A cam sits with a key on a plain 14 mm motor shaft and is pushed along it by its gear, with about 100 N one way when driving and the other way when driven; this part must hold it both ways at 3000 rpm. From the cam's front face the shaft stands out 8.8 mm, with an M5 thread in its end, and the face has four M3 threads on 28 mm. Ahead, eight screw heads fill a ring between 23 and 37 mm in diameter down to 9.5 mm from the face, and inside them a surface lies at 13.5 mm with a central pocket 12 mm wide and 6 mm deep; the space is greased, and 600 are used a year.

The shaft has no shoulder or groove to stop the cam, but its end is threaded. So the cap is screwed to both: four M3 tie its flange to the cam, and one M5 ties its end wall to the shaft. Neither direction then depends on friction along the shaft.

The bore is 14.05 mm wide and 8.8 mm deep, which matches the shaft's overhang, so flange and end wall seat together. The wall behind it is 3 mm thick and takes the M5 head.

The sleeve is 20 mm across. It passes inside the ring of screw heads with 1.5 mm to spare and ends at 11.8 mm, 1.7 mm short of the surface ahead; the M5 head turns in the pocket. The flange is 35 mm across and 3 mm thick, so the M3 heads stay 3.5 mm below the others.

I turn it from C45, flange and bore in one chucking, so that it runs true at motor speed.

The part in build123d (millimetres):

```python
"""Shaft cap."""

from math import dist
from build123d import *

SLIP = 0.05
CLEAR = {3: 3.4, 4: 4.5, 5: 5.5, 6: 6.6, 25: 25.5}
SPLINE_Z = -23.5
SPLINE_W = 10
WAVE_HUB = 5.2
SHAFT_D = 14
SHAFT_L = 30
WAVE_OFF = 6
MOTOR_Z = SPLINE_Z - SPLINE_W - WAVE_HUB - WAVE_OFF
CAP_D, CAP_T, CAP_FLANGE, WAVE_PCD, WAVE_SCREWS = 20, 3, 35, 28, 4  # the cap is screwed to the cam and onto the shaft's end, and so holds the cam both ways
CAP_DEPTH = MOTOR_Z + SHAFT_L - SPLINE_Z
CAP_L = CAP_DEPTH + CAP_T


def section(corners):
    """The half section of a turned piece, from corners (diameter, z) or (diameter, z, chamfer)."""
    plain, points = [(c[0] / 2, c[1]) for c in corners], []
    for k, (corner, p) in enumerate(zip(corners, plain)):
        if len(corner) == 2:
            points.append(p)
        else:
            for q in plain[k - 1], plain[(k + 1) % len(plain)]:
                points.append(tuple(a + (b - a) * corner[2] / dist(p, q) for a, b in zip(p, q)))
    return points


def turned(corners):
    with BuildPart() as piece:
        with BuildSketch(Plane.XZ):
            Polygon(*section(corners), align=None)
        revolve(axis=Axis.Z)
    return piece.part


CAP = [(CLEAR[5], CAP_L), (CAP_D, CAP_L, 0.5), (CAP_D, CAP_T), (CAP_FLANGE, CAP_T, 0.3), (CAP_FLANGE, 0, 0.3), (SHAFT_D + SLIP, 0, 0.3),
       (SHAFT_D + SLIP, CAP_DEPTH), (CLEAR[5], CAP_DEPTH)]

with BuildPart() as cap:
    add(turned(CAP))
    with PolarLocations(WAVE_PCD / 2, WAVE_SCREWS):
        Hole(CLEAR[3] / 2)

result = cap.part
```
